In a robot's forearm, a gear on a hollow 60 mm journal drives a long shaft. Your part holds that journal's two ball bearings to the forearm casting.

Measure from the casting's rear end face, forward positive. The casting has a 100 mm bore, 33 mm deep, in an end face 200 mm across that may be threaded. The bearings are 60 × 78 × 10 mm, at −57 to −47 and −6 to +4. A circlip with lugs to 72 mm diameter turns just ahead of the front one. A 60 × 80 × 8 mm lip seal must sit at +10 to +18.

The gear ends at −60. Pinion ends turn nearby, so behind −50 stay within a radius of 70 mm. The rear bearing takes up to 4 kN radially. The shaft runs in grease at up to 1,130 rpm, and both bearings must be in line. 300 a year.

Alignment decides this part: two thin bearings, a seal and a spigot must share one axis. A one-piece sleeve turned from C45 allows that, with both 78 mm bearing seats ground in one holding.

The flange is 174 mm across and 12 mm thick. It lies against the casting's end face and takes six M8 screws on a 154 mm circle. Ahead of it a spigot, 0.04 mm under 100 mm, centres the sleeve in the casting. Behind it the body is 94 mm across, which leaves 8 mm of steel round the rear bearing and keeps well inside the 70 mm radius.

Between the bearings the bore narrows to 72 mm, so each outer ring has a 3 mm shoulder. The front seat runs on to +10, which leaves room for the circlip, and then opens to 80 mm for the seal. The outer rings are pressed in with about 0.01 mm, so they do not creep under the gear's load.

The part in CadQuery (millimetres):

```python
"""Gear carrier. Z points forward; the casting's rear end face, from which the brief measures, lies at z = 126."""

import cadquery as cq


def steps(start, *lands):
    """Corners (diameter, z) of a stepped shaft or bore; a land is (diameter, where it ends)."""
    starts = [start, *(end for _, end in lands)]
    return [corner for (d, end), z in zip(lands, starts) for corner in ((d, z), (d, end))]


SLIP = 0.04  # spigot in a bored seat
SEAT = 0.01
EDGE = 0.5  # lead-in on turned pieces

LIP_SEAL = (60, 80, 8)
GEARBOX_LENGTH = 142
FOREARM_PILOT = 16
CARRIER_SPIGOT = 100
CARRIER_FACE, CARRIER_FLANGE = GEARBOX_LENGTH - FOREARM_PILOT, 12
CARRIER_OUTSIDE = steps(69, (94, CARRIER_FACE - CARRIER_FLANGE), (174, CARRIER_FACE), (CARRIER_SPIGOT - SLIP, 144))
CARRIER_INSIDE = steps(69, (78 - SEAT, 79), (72, 120), (78 - SEAT, 136), (LIP_SEAL[1], 144))

outline = [(d / 2, z) for d, z in [*CARRIER_OUTSIDE, *reversed(CARRIER_INSIDE)]]

part = cq.Workplane("XZ").polyline(outline).close().revolve(360, (0, 0), (0, 1))

# Lead-ins: both ends, the flange's rim and the narrowest land of the bore
part = part.faces("<Z or >Z").edges("%CIRCLE").chamfer(EDGE)
part = part.edges("%CIRCLE").edges(cq.selectors.RadiusNthSelector(-1)).chamfer(EDGE)
part = part.edges("%CIRCLE").edges(cq.selectors.RadiusNthSelector(0)).chamfer(EDGE)

# Carrier screws, M8
result = (
    part.copyWorkplane(cq.Workplane("XY", origin=(0, 0, CARRIER_FACE)))
    .polarArray(154 / 2, 0, 360, 6)
    .hole(9, CARRIER_FLANGE)
)
```
